A depth camera must look forward from the top of a robot's mast, right in front of the lidar that sits there. This part gives it a place.

Positions in mm from the mast's axis, right and forward:
- It is clamped between the lidar's base, 120 × 120, and a flat hood top that ends about 80 from the axis.
- The lidar's M5 screws pass at (±40, ±40). Its cable comes up on the axis through a 30 opening.
- Camera: 0.2 kg, base 116 × 34, centred at (15, 79), held by M4 screws from above at (67, 79) and (−37, 79).
- The camera's lead comes up at (0, 67) through a 9 hole.
- It must not tremble when the robot crosses a dock plate, and must not raise the lidar much, as headroom is short.
- Weather at an open dock; 60 a year.

Headroom rules out a bracket with height of its own. The part is a flat steel sheet, 3 mm thick, which lifts the lidar by only those 3 mm and needs no bend.

Under the lidar it is a 120 mm square, so the lidar's own four screws clamp it over the whole base. In front, a tongue 116 mm wide runs to 96 mm, the front edge of the camera's base. The tongue starts at 38 mm, well under the lidar, so only 36 mm hangs free. With 0.2 kg on it, 3 mm of steel doesn't tremble there.

The camera's M4 screws thread straight into the sheet. Four turns are enough for its weight, and no nut has to be held over the hood. The holes for cable and lead are 30 and 9 mm, in line with those below. Laser cutting, tapping and a powder coat with masked threads complete it.

The part in CadQuery (millimetres):

```python
"""Camera shelf."""

import cadquery as cq

CLEAR = {3: 3.4, 4: 4.5, 5: 5.5, 6: 6.6, 8: 9, 10: 11, 12: 13.5, 16: 17.5, 20: 22}
MAST_BORE = 30
LIDAR = (120, 120, 70)
LIDAR_HOLES = 80
STACK_CAMERA, STACK_CAMERA_AT, CAMERA_SHELF_T, STACK_LEAD_AT, STACK_LEAD_D = (90, 34, 30), (15, 79), 3, (0, 67), 9


def oblong(size, centre=(0, 0), r=0):
    return (
        cq.Workplane("XY")
        .center(*centre)
        .box(size[0], size[1], CAMERA_SHELF_T, centered=(True, True, False))
        .edges("|Z")
        .fillet(r)
    )


def stack_camera_holes(at=(0, 0)):
    r = (STACK_CAMERA[0] + 14) / 2
    return [(at[0] + r, at[1]), (at[0] - r, at[1])]


def make_camera_shelf():
    """It lies under the lidar and carries the stack camera in front of it."""
    front = oblong((STACK_CAMERA[0] + 26, STACK_CAMERA[1] + 24), (STACK_CAMERA_AT[0], STACK_CAMERA_AT[1] - 12), 4)
    return (
        oblong(LIDAR, r=8)
        .union(front)
        .faces(">Z")
        .workplane(origin=(0, 0, 0))
        .pushPoints([(0, 0)])
        .hole(MAST_BORE)
        .pushPoints([STACK_LEAD_AT])
        .hole(STACK_LEAD_D)
        .rarray(LIDAR_HOLES, LIDAR_HOLES, 2, 2)
        .hole(CLEAR[5])
        .pushPoints(stack_camera_holes(STACK_CAMERA_AT))
        .hole(4)
    )


result = make_camera_shelf()
```
